Design the magnetic target of a motor encoder. It turns with the motor shaft in front of a Hall sensor, which reads the field along the shaft and the field along the track.

- Resolution: at least 2,000 counts per turn of the gearhead's output. The gearhead reduces 64:1, and each pole pair gives four counts.
- Seat: a brass hub with a spigot 5.8 mm across and 2.5 mm long, standing on a shoulder 8 mm across.
- Sensor board: its near face is 4.4 mm from that shoulder.
- Room: the surrounding wall has a 13 mm bore, and the target must not touch it.
- Speed: up to 5,300 rpm in both directions.
- Surroundings: enclosed air in a clean-room machine at 0 to 60 °C, with no servicing.
- Quantity: 2,000 a year.

Behind 64:1, 2,000 counts need 2,000/(4 × 64) = 7.8 pole pairs, so eight is the least. I use ten, which give 2,560 counts. Many more would make the poles narrower, and their field would fade faster across the gap to the sensor.

The ring is ferrite, pressed and fired. Unlike NdFeB it needs no coating against corrosion. Only the two flat faces are ground, to 2.5 mm thick, which brings the active face level with the spigot's end and 1.9 mm from the board.

Ferrite is brittle, so the ring is bonded to the hub and not pressed on. Its 6 mm bore leaves 0.1 mm all round the spigot, enough to use the bore as fired. All edges have 0.3 mm chamfers against chipping.

At 12 mm across, the ring clears the wall by 0.5 mm. Its rim runs at 3.3 m/s, so the hoop stress is only about 4,900 kg/m³ × 3.3² = 0.05 MPa.

CAD program (OpenSCAD, mm):

```openscad
// Target magnet. Ten pole pairs on its face.

$fn = 96;

edge = 0.3;
target_d = 12;
target_bore = 6;
target_t = 2.5;

// A turned ring from z = 0 to t, with all four of its edges chamfered.
module chamfered_ring(d, bore, t, c) {
    rotate_extrude()
        polygon([
            [bore / 2 + c, 0],
            [d / 2 - c, 0],
            [d / 2, c],
            [d / 2, t - c],
            [d / 2 - c, t],
            [bore / 2 + c, t],
            [bore / 2, t - c],
            [bore / 2, c]
        ]);
}

chamfered_ring(target_d, target_bore, target_t, edge);
```
